- A cross frame behind an aircraft's nose leg. It leads the leg's loads into the skin.
- Datum: y from the middle, z from the ground. The leg's pivot is at z 800.
- Two pivot blocks end on its front face, each with three M8 screws at y ±90 and z 772, 800 and 828.
- Two bay walls, outer faces at y ±80, pass through it up to z 915. The folding leg needs all the space between them.
- Skin: inside surface as supplied, about 312 mm half wide, lowest at about z 667. A sill runs along each flank, its underside at z 948.
- On each side a shelf's flange lies on the rear face, with four M4 screws at about z 965, y 105 to 274.
- Worst load: one block pushes up with 25 kN while the other pulls down with 18 kN.
- Bilge water must pass along the belly.
- Twelve a year.

The leg's bay cuts this frame open from below, so the two sides are joined only by what is left above z 925. That bridge settles the design. I make it 85 mm deep in 10 mm plate. With the skin holding the frame at 312 mm, the unequal loads bend the bridge with about 2.0 kN m at the wall, or 166 MPa. 7075-T6 yields near 500 MPa.

All of it is a flat outline, so a water jet cuts it without tooling. A laser would leave a melted edge with fine cracks in 7075. The M8 holes are 9 mm. The shelf's M4 screws get threads in the plate, which saves nuts in a closed corner.

One window on each side takes out metal between the blocks and the skin. The top edge slopes from the bridge down to the sills. Bilge water runs through the leg's opening, which reaches down to the belly. The bay opening ends 10 mm above the walls, so that its upper corners can be rounded to 10 mm and still clear them. An opening that ended at z 915 would leave the bridge 95 mm deep and at only 133 MPa, but with square corners just where it bends most, and cracks would start there. The rounded corners still raise the stress locally; even doubled, to about 332 MPa, it stays below yield. They are the place to inspect for cracks.

CAD program (build123d, mm):

```python
"""Nose gear frame. It straddles the bay walls, and leads the pivot blocks' loads into the skin and the shelves.
Drawn flat: x here is the brief's y, y is its z, and z points aft from the middle of the plate."""

import math
from bisect import bisect
from collections import namedtuple
from functools import cache, partial
from build123d import *

LEFT, RIGHT, UP, DOWN = -1, 1, 1, -1
BOND = 0.1
DRAFT = 2.0  # of every shell at its seam
FUSELAGE = [(0, 0, 790, 790, 2.0, 2.0), (25, 52, 740, 852, 2.0, 2.0), (150, 135, 692, 980, 2.0, 2.1), (420, 240, 662, 1180, 2.0, 2.2),
            (800, 335, 671, 1395, 2.0, 2.2), (1200, 400, 710, 1555, 2.1, 2.2), (1620, 438, 745, 1662, 2.3, 2.2), (2100, 450, 765, 1692, 2.4, 2.2),
            (2700, 430, 765, 1620, 2.3, 2.2), (3300, 392, 725, 1490, 2.2, 2.2), (4010, 348, 635, 1325, 2.1, 2.2), (4700, 315, 545, 1210, 2.1, 2.2),
            (5500, 296, 520, 1152, 2.1, 2.2), (6300, 285, 548, 1152, 2.2, 2.2), (7100, 255, 622, 1178, 2.3, 2.1), (7900, 178, 838, 1198, 2.4, 2.0),
            (8400, 105, 1030, 1212, 2.4, 2.0), (8700, 50, 1158, 1226, 2.2, 2.0), (8805, 20, 1208, 1232, 2.0, 2.0)]
JOINTS = (420, 1620, 4010, 6304, 8470)  # ends of the radome and of the four sections
CENTRE_JOINT = 2670  # the centre section is too large for one pair of shells
SEAM = [(0, 790), (420, 915), (1620, 1130), (4010, 990), (6304, 860), (8700, 1196), (8805, 1220)]  # the widest line
SEAM_BLEND = 120
HULL_WALL = 1.2
WINGS = {"front": (2280, 430, 1452), "rear": (6358, 650, 750)}  # hinge line x, root y, height
NOSE_PIVOT_Z = 800
PITCH = {3: 0.5, 4: 0.7, 5: 0.8, 6: 1.0, 8: 1.25, 10: 1.5, 12: 1.75}
CLEAR = {3: 3.4, 4: 4.5, 5: 5.5, 6: 6.6, 8: 9, 10: 11, 12: 13.5}
SPAR_X = -330
WEB = 2
CAP = 6
TONGUE = 15
SPAR = WEB + 2 * CAP + 2 * TONGUE
SPAR_GAP, CHEEK = SPAR + 1.2, 20  # between the plates of a centre spar; each of them
DRAG_X = -75
DRAG_BAR = 30
FRAME_HOLE = 32
FIN_SPARS = ((7500, 760, 1720), (8010, 930, 1845))
FIN_SPAR = 10
FRAMES = {"Nose bulkhead": (452, 8), "Nose gear frame": (700, 10), "Cover bulkhead": (JOINTS[1], 12),
          "Front wing frame": (WINGS["front"][0] + SPAR_X + SPAR_GAP / 2 + CHEEK + 3, 6),
          "Front drag frame": (WINGS["front"][0] + DRAG_X + DRAG_BAR / 2 + 6, 12), "Front tank ring": (CENTRE_JOINT, 12), "Tank bulkhead": (3090, 12), "Rear tank ring": (3560, 12),
          "Gear frame": (JOINTS[2], 10), "Trunnion frame": (4266, 10), "Wheel bay bulkhead": (5420, 12),
          "Rear wing frame": (WINGS["rear"][0] + SPAR_X + SPAR_GAP / 2 + CHEEK + 3, 6), "Rear drag frame": (JOINTS[3], 12),
          "Front fin frame": (FIN_SPARS[0][0] + FIN_SPAR / 2 + 3, 6), "Rear fin frame": (FIN_SPARS[1][0] + FIN_SPAR / 2 + 3, 6), "Tail bulkhead": (JOINTS[4] - 9, 18)}  # x, thickness
SILL = (10, 10)
COVER_SILL = (18, 25)
LIMBER = 16
STRAPS = {"Cover": JOINTS[1], "Centre": CENTRE_JOINT, "Waist": JOINTS[2], "Tail": JOINTS[3]}
STRAP_DEPTH = HULL_WALL + 0.15
BAY_Y = 77
BAY_WALL = 6
PIVOT_BLOCK = (20, 28, 42)
PIVOT_BOLTS = {"Nose bulkhead": (-16, 16), "Nose gear frame": (-28, 0, 28)}
BAY_ARCH = 915
BAY_CORNER = 10  # radius of the bay opening's upper corners, which lie above the walls
BAY_BRIDGE = 1010
SHELF, SHELF_BEND, SHELF_FLANGE, SHELF_SCREWS = 1.5, 2, 18, range(770, 1600, 100)


def sin(a): return math.sin(math.radians(a))


def cos(a): return math.cos(math.radians(a))


def tan(a): return math.tan(math.radians(a))


def steps(a, b, n): return [a + (b - a) * k / (n - 1) for k in range(n)]


def polar(r, a, centre=(0, 0)): return (centre[0] + r * cos(a), centre[1] + r * sin(a))


def fair(xs, ys):
    """The batten through these points: a natural cubic spline."""
    h = [b - a for a, b in zip(xs, xs[1:])]
    rate = [(b - a) / d for a, b, d in zip(ys, ys[1:], h)]
    lead, bend = [0.0], [0.0]
    for k in range(1, len(h)):
        pivot = 2 * (h[k - 1] + h[k]) - h[k - 1] * lead[-1]
        lead.append(h[k] / pivot)
        bend.append((6 * (rate[k] - rate[k - 1]) - h[k - 1] * bend[-1]) / pivot)
    bend.append(0.0)
    for k in range(len(h) - 1, 0, -1):
        bend[k] -= lead[k] * bend[k + 1]

    def value(x):
        k = min(max(bisect(xs, x) - 1, 0), len(h) - 1)
        t = (x - xs[k]) / h[k]
        return ys[k] + t * h[k] * rate[k] - h[k] ** 2 * t * (1 - t) * ((2 - t) * bend[k] + (1 + t) * bend[k + 1]) / 6
    return value


def kinked(points, blend):
    """Straight lines through these points, their corners rounded over blend to each side."""
    rates = [(b[1] - a[1]) / (b[0] - a[0]) for a, b in zip(points, points[1:])]
    ramp = lambda d: max(d, 0) if abs(d) >= blend else (d + blend) ** 2 / (4 * blend)
    return lambda x: points[0][1] + rates[0] * (x - points[0][0]) + sum((q - p) * ramp(x - c[0]) for p, q, c in zip(rates, rates[1:], points[1:]))


class Surface:
    """A mould surface. point(s, u) lies in the section at s along axis (0, 1, 2), u = 0 to 1 across it; pull is the way that its shell is lifted off."""

    def __init__(self, point, axis, pull, count=17):
        self.point, self.axis, self.pull, self.count = point, axis, Vector(pull), count

    def at(self, s, u):
        edge = min(max(u, 0), 1)
        if u == edge:
            return Vector(self.point(s, u))
        step = math.copysign(1e-4, u - edge)
        rim = Vector(self.point(s, edge))
        return rim + (rim - Vector(self.point(s, edge - step))) * ((u - edge) / step)

    def normal(self, s, u):
        across = lambda v: (self.at(s + 0.01, v) - self.at(s - 0.01, v)).cross(self.at(s, v + 1e-4) - self.at(s, v - 1e-4)).normalized()
        return across(u) * math.copysign(1, across(0.5).dot(self.pull))

    @cache
    def inset(self, s, u, depth):
        """The point that lies depth under the surface, in the section at s."""
        start, point = s, self.at(s, u)
        for _ in range(4 if depth else 0):
            point = self.at(start, u) - self.normal(start, u) * depth
            start += s - tuple(point)[self.axis]
        return Vector([s if k == self.axis else v for k, v in enumerate(point)])

    def curve(self, s, depth=0, over=0):
        """The section at s, run on by over past both rims."""
        past = [over * 1e-3 / (self.at(s, u + 1e-3) - self.at(s, u)).length for u in (-1e-3, 1)]
        us = steps(-past[0], 1 + past[1], self.count)
        ways = [(self.inset(s, u + 1e-3, depth) - self.inset(s, u - 1e-3, depth)) * (500 * (us[1] - us[0])) for u in (us[0], us[-1])]
        return Edge.make_spline([self.inset(s, u, depth) for u in us], ways, parameters=list(range(self.count)), scale=False)

    def solid(self, stations, depth=0, over=0, floor=None):
        """The body under the surface: shut from rim to rim, or down to the level floor along the pull."""
        wires = []
        for s in stations:
            curve = self.curve(s, depth, over)
            ends = [curve @ 1, curve @ 0]
            if floor is not None:
                out = ends[0] - ends[1]
                out = (out - self.pull * out.dot(self.pull)).normalized() * tan(DRAFT) * bool(over)
                feet = [p + (out * way - self.pull) * (p.dot(self.pull) - floor) for p, way in zip(ends, (1, -1))]
                ends = [ends[0], *(f for f, p in zip(feet, ends) if (f - p).length > 1e-3), ends[1]]
            wires.append(Wire([curve, *(Edge.make_line(a, b) for a, b in zip(ends, ends[1:]))]))
        return Solid.make_loft(wires, ruled=len(stations) == 2)


class Pod:
    """A streamlined body along x, as an upper and a lower surface that meet at its widest line."""

    def __init__(self, rows, seam, start, hump=None, count=17):
        self.stretch = lambda x: math.sqrt(max(x - start, 0))
        self.start, self.seam, self.hump = start, seam, hump
        self.sizes = [fair([self.stretch(r[0]) for r in rows], [r[k] for r in rows]) for k in range(1, 6)]
        self.half = {side: Surface(partial(self.point, side), 0, (0, 0, side), count if side == UP else 17) for side in (UP, DOWN)}

    def point(self, side, x, u):
        width, belly, back, above, below = (size(self.stretch(x)) for size in self.sizes)
        mid, n = self.seam(x), above if side == UP else below
        rise = (back if side == UP else belly) - mid
        c, s = cos(180 * u), abs(sin(180 * u))
        r = (abs(c) ** n + s ** n) ** (-1 / n)
        y = (width - tan(DRAFT) * abs(rise) * r * s) * r * c
        return x, y, mid + rise * r * s + (self.hump(x, y) if self.hump and side == UP else 0)

    def closed(self, stations, depth=0):
        """The whole body through these stations."""
        wires = []
        for x in stations:
            rims = [Vector(x, self.half[UP].inset(x, u, depth).Y, self.seam(x)) for u in (0, 1)]
            edges = []
            for half in self.half.values():
                points = [rims[0], *(half.inset(x, u, depth) for u in steps(0, 1, 17)[1:-1]), rims[1]]
                ways = [(half.inset(x, u + 1e-3, depth) - half.inset(x, u - 1e-3, depth)) * (500 / 16) for u in (0, 1)]
                edges.append(Edge.make_spline(points, ways, parameters=list(range(17)), scale=False))
            wires.append(Wire(edges))
        return Solid.make_loft(wires)

    def stations(self, x0, x1, count):
        return [self.start + v * v for v in steps(self.stretch(x0), self.stretch(x1), count)]

    def width(self, x, z, depth=0):
        """Half the width at height z."""
        side = UP if z > self.seam(x) else DOWN
        return self.half[side].inset(x, solve(lambda u: side * (self.half[side].inset(x, u, depth).Z - z), 0, 0.5), depth).Y

    def height(self, x, y, side, depth=0):
        """Of the back or belly at y."""
        return self.half[side].inset(x, solve(lambda u: y - self.half[side].inset(x, u, depth).Y, 0, 1), depth).Z


def solve(rising, low, high):
    """Where a rising function passes zero."""
    for _ in range(17):
        mid = (low + high) / 2
        low, high = (low, mid) if rising(mid) > 0 else (mid, high)
    return mid


HULL = Pod(FUSELAGE, kinked(SEAM, SEAM_BLEND), 0)
X = Vector(1, 0, 0)
Z = Vector(0, 0, 1)
Bore = namedtuple("Bore", "at along d depth kind", defaults=("drill",))  # kind: drill, ream, thread or fine (through); socket or tap (blind); pilot (blind, in wood)


def rod(start, way, d, length):
    return Solid.make_cylinder(d / 2, length, Plane(Vector(start), z_dir=Vector(way)))


def outline(*corners):
    """A flat face through corners (x, y) or (x, y, radius)."""
    edges, ends = [], []
    for before, corner, after in zip(corners[-1:] + corners[:-1], corners, corners[1:] + corners[:1]):
        p, r = Vector(corner[:2]), corner[2] if len(corner) > 2 else 0
        a, b = ((Vector(q[:2]) - p).normalized() for q in (before, after))
        half = a.get_angle(b) / 2
        ends.append((p + a * (r / tan(half)), p + b * (r / tan(half))))
        if r:
            edges.append(Edge.make_three_point_arc(ends[-1][0], p + (a + b).normalized() * (r / sin(half) - r), ends[-1][1]))
    edges += [Edge.make_line(p[1], q[0]) for p, q in zip(ends, ends[1:] + ends[:1]) if (p[1] - q[0]).length > 1e-6]
    return upward(Face(Wire(edges)))


def upward(face): return face if face.normal_at().Z > 0 else -face


def box(x0, x1, y0, y1, r=0): return outline((x0, y0, r), (x1, y0, r), (x1, y1, r), (x0, y1, r))


def disc(x, y, d): return Face(Wire.make_circle(d / 2, Plane((x, y, 0))))


def both(points): return [*points, *((-p[0], *p[1:]) for p in reversed(points))]


def through(points, d, thickness, kind="drill"): return [Bore((x, y, thickness / 2), -Z, d, thickness, kind) for x, y in points]


def curved(*runs):
    """A flat face along these runs of points: a spline through each, straight lines between them."""
    runs = [[Vector(p) for p in run] for run in runs]
    edges = [Edge.make_spline(run) if len(run) > 2 else Edge.make_line(*run) for run in runs if len(run) > 1]
    edges += [Edge.make_line(a[-1], b[0]) for a, b in zip(runs, runs[1:] + runs[:1]) if (a[-1] - b[0]).length > 1e-6]
    return upward(Face(Wire(edges)))


def drilled(blank, bores):
    """The blank with its holes. Blank and holes stay with the piece, for its programs."""
    cutters = []
    for b in bores:
        way = Vector(b.along).normalized()
        if b.kind == "socket":
            drill = Face(Wire.make_polygon([(0, 0, -1), (b.d / 2, 0, -1), (b.d / 2, 0, b.depth), (0, 0, b.depth + 0.3 * b.d)]))
            cutters.append(Plane(Vector(b.at), z_dir=way) * Solid.revolve(drill, 360, Axis.Z))
        else:
            cutters.append(rod(Vector(b.at) - way, way, b.d, b.depth + 1))
        if b.kind == "tap":
            cutters.append(rod(Vector(b.at) + way * b.depth, way, b.d - PITCH[b.d], 3.5 * PITCH[b.d]))
    with BuildPart() as piece:
        add(blank, clean=False)
        if cutters:
            add(cutters, mode=Mode.SUBTRACT, clean=False)
    part = piece.part
    part.blank, part.bores = blank, list(bores)
    return part


def plate(shape, thickness, windows=(), bores=(), lugs=()):
    """A flat piece, half of its thickness to each side of z = 0."""
    with BuildPart() as flat:
        with BuildSketch():
            add(shape)
            for lug in lugs:
                add(lug)
            for window in windows:
                add(window, mode=Mode.SUBTRACT)
        extrude(amount=thickness / 2, both=True)
    return drilled(flat.part, bores)


def rim(pod, x, thickness, wall):
    """The outline (y, z) of a flat frame at x that fits inside a pod's skin."""
    runs = []
    for side in (UP, DOWN):
        half = pod.half[side]
        points = [half.inset(x + math.copysign(thickness / 2, half.normal(x, u).X), u, wall + BOND) for u in steps(0.004, 0.996, 2 * half.count - 1)]
        runs.append([(p.Y, p.Z) for p in points][::side])
    return curved(*runs)


def inner_rim(pod, x, band):
    """The opening that leaves a ring of about this width."""
    mid, (width, belly, back, *_) = pod.seam(x), (size(pod.stretch(x)) for size in pod.sizes)
    a, top, bottom = width - band, back - band, belly + band
    return Face(Wire([Edge.make_ellipse(a, abs(end - mid), Plane((0, mid, 0)), start, start + 180) for end, start in ((top, 0), (bottom, 180))]))


def seam_plane(k):
    """The plane in which the shells of section k meet."""
    (x0, z0), (x1, z1) = SEAM[k + 1], SEAM[k + 2]
    return Plane((x0, 0, z0), (x1 - x0, 0, z1 - z0), (z0 - z1, 0, x1 - x0))


def seam_z(k, x): return seam_plane(k).origin.Z + (x - JOINTS[k]) * seam_plane(k).x_dir.Z / seam_plane(k).x_dir.X


def front(name): return FRAMES[name][0] - FRAMES[name][1] / 2


def back(name): return FRAMES[name][0] + FRAMES[name][1] / 2


def sill_size(k): return (*COVER_SILL, -3) if k == 0 else (*SILL, 0)  # width, thickness, lift over the seam


def sill_plane(k): return seam_plane(k).offset(sill_size(k)[2])


@cache
def sill_edge(k):
    """Along the right flank of section k, in the sill's plane."""
    plane, (_, thickness, _) = sill_plane(k), sill_size(k)
    ends = (back("Nose bulkhead") + 3 if k == 0 else JOINTS[k] + 8, JOINTS[k + 1] - (9, 8, 8, 30)[k])
    points = []
    for a in steps(*((x - plane.origin.X) / plane.x_dir.X for x in ends), 15):
        faces = [plane.from_local_coords((a, 0, h * thickness / 2)) for h in (-1, 1)]
        points.append((a, min(HULL.width(p.X, p.Z, HULL_WALL + gap) for p, gap in zip(faces, (BOND, BOND) if k else (BOND / 2, 3 * BOND)))))
    return points


def skin_depth(x): return HULL_WALL + STRAP_DEPTH * (x in STRAPS.values())


def limber_hole(x): return disc(0, HULL.height(x, 0, DOWN, skin_depth(x)), LIMBER)


def frame(name, windows=(), bores=(), band=None, looms=True):
    """A frame in y, z, notched for the sills, with a limber hole, and a hole at each side for the looms."""
    x, thickness = FRAMES[name]
    windows, k = [*windows, limber_hole(x)], bisect(JOINTS, x) - 1
    if band:
        windows.append(inner_rim(HULL, x, band))
    if k and x not in JOINTS:
        z, y = seam_z(k, x), HULL.width(x + thickness, seam_z(k, x), HULL_WALL)
        half = SILL[1] / 2 / seam_plane(k).x_dir.X + thickness / 2 * abs(seam_plane(k).x_dir.Z) + BOND / 2
        windows += [box(side * (y - SILL[0] - 2), side * (y + 20), z - half, z + half) for side in (LEFT, RIGHT)]
    if looms:
        windows += [disc(*tuple(loom(x, side))[1:], FRAME_HOLE) for side in (LEFT, RIGHT)]
    return plate(rim(HULL, x, thickness, skin_depth(x)), thickness, windows, bores)


def loom(x, side):
    """Where the looms run: along each wall, over the sills."""
    z = HULL.seam(x) + 42
    return Vector(x, side * (HULL.width(x, z) - 31), z)


BAY_FACE = BAY_Y + BAY_WALL / 2


def pivot_bolts(name): return [(side * (BAY_FACE + PIVOT_BLOCK[0] / 2), NOSE_PIVOT_Z + h) for side in (LEFT, RIGHT) for h in PIVOT_BOLTS[name]]


def mirrored_windows(*corners): return [outline(*((side * y, *rest) for y, *rest in corners)) for side in (LEFT, RIGHT)]


SHELF_PLANE = sill_plane(0).offset(COVER_SILL[1] / 2)
Flange = namedtuple("Flange", "start end angle")  # along an edge of a sheet that runs anticlockwise; it is bent down


def sill_height(x, side): return seam_z(0, x) + (sill_size(0)[2] + side * COVER_SILL[1] / 2) / SHELF_PLANE.x_dir.X


def on_shelf(x, h=0): return (x - SHELF_PLANE.origin.X - h * SHELF_PLANE.z_dir.X) / SHELF_PLANE.x_dir.X


def shelf_edge(a): return fair(*zip(*sill_edge(0)))(a)


@cache
def shelf_flanges():
    """On the gear frame, the bay wall and the cover bulkhead."""
    slope = SHELF_PLANE.x_dir.get_angle(X)
    setback = lambda angle: (SHELF_BEND + SHELF) * tan(angle / 2)
    a0, a1, y = on_shelf(back("Nose gear frame"), SHELF) + setback(90 - slope), on_shelf(front("Cover bulkhead"), SHELF) - setback(90 + slope), BAY_FACE + setback(90)
    return {"frame": Flange(Vector(a0, shelf_edge(a0) - COVER_SILL[0] - 6), Vector(a0, y + 6), 90 - slope), "wall": Flange(Vector(a0 + 8, y), Vector(a1 - 8, y), 90),
            "bulkhead": Flange(Vector(a1, y + 6), Vector(a1, shelf_edge(a1) - COVER_SILL[0] - 6), 90 + slope)}


def flange_plane(flange):
    """Across a flange, at its start: x points out of the sheet, y up."""
    way = (flange.end - flange.start).normalized()
    return Plane(flange.start, way.cross(Z), -way)


@cache
def shelf_screws():
    """Under their heads, on the right-hand shelf, and the way out."""
    def on_flange(name, count):
        flange = shelf_flanges()[name]
        out, (x, y) = Vector(*polar(1, 270 - flange.angle)), polar(SHELF_BEND, 90 - flange.angle, (0, -SHELF_BEND))
        spot = [flange_plane(flange).from_local_coords(Vector(*polar(SHELF_FLANGE / 2, -flange.angle, (x, y)), -t) + out * k) for t in steps(15, (flange.end - flange.start).length - 15, count) for k in (0, 1)]
        return list(zip(spot[::2], spot[1::2]))
    on_sill = [(Vector(a, shelf_edge(a) - COVER_SILL[0] / 2 - 1, SHELF), Vector(a, shelf_edge(a) - COVER_SILL[0] / 2 - 1, SHELF + 1)) for a in map(on_shelf, SHELF_SCREWS)]
    place = SHELF_PLANE.from_local_coords
    return {name: [(place(p), place(q) - place(p)) for p, q in spots] for name, spots in (("frame", on_flange("frame", 4)), ("wall", on_flange("wall", 9)), ("sill", on_sill))}


def across(x): return Plane.YZ.offset(x)


name = "Nose gear frame"
x, thickness = FRAMES[name]
inner, under = HULL.width(front(name), seam_z(0, x)) - COVER_SILL[0] - 4, sill_height(front(name), DOWN) - BOND
above = outline(*both([(400, 1500), (400, under), (inner, under), (inner, sill_height(back(name), UP) + 3, 3), (110, BAY_BRIDGE, 100)]))
windows = [above, box(-BAY_FACE - BOND, BAY_FACE + BOND, 600, BAY_ARCH + BOND + BAY_CORNER, BAY_CORNER), *mirrored_windows((135, 745, 16), (235, 815, 100), (272, 925, 20), (135, 925, 25))]
screws = [Bore((side * p.Y, p.Z, thickness / 2), -Z, 4, thickness, "thread") for p, _ in shelf_screws()["frame"] for side in (LEFT, RIGHT)]

result = frame(name, windows, through(pivot_bolts(name), CLEAR[8], thickness) + screws, looms=False)
```
